Job: hold three nylon bristle tufts under the front corner of a robot vacuum and spin them at 160 rpm, so that they flick dirt inward. The brush often hits chair legs and skirting.

The output shaft points down. Below its shoulder, our datum, it is a 5 mm square with rounded corners, 5 mm long, with a pilot hole in its end for a 2.2 mm screw. The screw has a head 4.2 mm wide and 1.83 mm high, and a square washer of 5.6 by 0.5 mm goes under it. A felt ring of 11 mm lies against the shoulder side. The ground is 13.5 mm below the datum.

Each tuft has a 3 mm bound root and 54 mm of free bristle, which slopes down by 5 mm on its way to the tip; the tips must sweep a 73 mm radius. A stalled motor gives 0.12 N m. The two brushes of a robot turn opposite ways. Make 120,000 a year.

Because the brush strikes furniture, the hub is injection moulded in TPU, which gives and springs back. Three equal arms at 120 degrees suit either direction of rotation, so both sides take the same hub.

The arms reach 19 mm from the axis. With the 54 mm bristles that gives the 73 mm sweep. Each tuft is glued into a 3 mm hole, 6 mm deep, with its slope downward. The holes are level and their axes lie 6 mm above the ground, so it is the slope that brings the lowest bristles down to the dirt. These holes point sideways in three directions, so I drill them after moulding and save three slides.

The shaft's square drives a matching socket, 5.1 mm wide and 5 mm deep. The shaft's corner radii of 0.8 mm leave flats 3.4 mm wide. At 0.12 N m the pressure on them is about 4 MPa if half of each flat bears. That takes a firm TPU, of about 95 Shore A; a softer one could let the square slip round. With the firm grade the screw only has to hold the hub on. The washer spreads the screw's pull over the soft floor, and a recess 2.4 mm deep takes washer and head.

The body is 26 mm across. A ring-shaped groove in its top thins the rim to about 2.5 mm. The walls are still not even: the floor under the groove is 5 mm thick, and the arms are moulded solid, about 6 by 5 mm. These thick places set the cooling time and may sink a little, which does no harm, as no other part seats on them.

The model, in CadQuery:

```python
"""Brush hub, the way up it runs: z = 0 is the ground, and the datum, the shaft's shoulder, is at z = 13.5."""

import math
import cadquery as cq

SMALL_CLEAR = 2.5
HUB_DISH = 12
HUB_SEAT = 6.9
HUB_D, HUB_Z, HUB_TOP, SOCKET_R, TUFT_Z, TUFT_D, TUFT_ROOT, BRUSH_SQUARE = 26, 4.5, 13.5, 19, 6, 3, 6, 5


def square(w, r):
    return cq.Sketch().rect(w, w).vertices().fillet(r)


def level(z):
    return cq.Workplane("XY", origin=(0, 0, z))


r = HUB_D / 2
bend = 4 * math.sqrt(0.5)
hub = (
    cq.Workplane("XZ")
    .moveTo(0, HUB_Z)
    .lineTo(r - 4, HUB_Z)
    .threePointArc((r - 4 + bend, HUB_Z + 4 - bend), (r, HUB_Z + 4))
    .lineTo(r - 0.2, HUB_TOP)
    .lineTo(0, HUB_TOP)
    .close()
    .revolve(360, (0, 0), (0, 1))
)
groove = (
    cq.Workplane("XZ")
    .polyline([(5.6, HUB_Z + 5), (r - 2.6, HUB_Z + 5), (r - 2.4, HUB_TOP), (5.4, HUB_TOP)])
    .close()
    .revolve(360, (0, 0), (0, 1))
)
hub = hub.cut(groove)

# the three sockets, and the tuft holes drilled into them
socket = (
    level(HUB_Z + 4)
    .center((8.5 + SOCKET_R) / 2, 0)
    .rect(SOCKET_R - 8.5, 6)
    .extrude(TUFT_Z - 2.6 - (HUB_Z + 4), taper=1)
)
tuft_hole = (
    cq.Workplane("XZ", origin=(SOCKET_R, 0, TUFT_Z))
    .polyline([(1, 0), (1, TUFT_D / 2), (-TUFT_ROOT, TUFT_D / 2), (-TUFT_ROOT - 0.3 * TUFT_D, 0)])
    .close()
    .revolve(360, (0, 0), (1, 0))
)
for k in range(3):
    hub = hub.union(socket.rotate((0, 0, 0), (0, 0, 1), 120 * k))
for k in range(3):
    hub = hub.cut(tuft_hole.rotate((0, 0, 0), (0, 0, 1), 120 * k))

hub = (
    hub
    .cut(level(HUB_Z).circle(HUB_DISH / 2).extrude(0.5, taper=30))
    .cut(level(HUB_Z - 1).placeSketch(square(6.6, 0.5)).extrude(HUB_SEAT - (HUB_Z - 1), taper=1))
    .cut(level(HUB_TOP).placeSketch(square(BRUSH_SQUARE + 0.1, 0.6)).extrude(HUB_Z + 4 - HUB_TOP, taper=0.5))
    .cut(level(HUB_Z).circle(SMALL_CLEAR / 2).extrude(HUB_TOP - HUB_Z))
)

result = hub
```
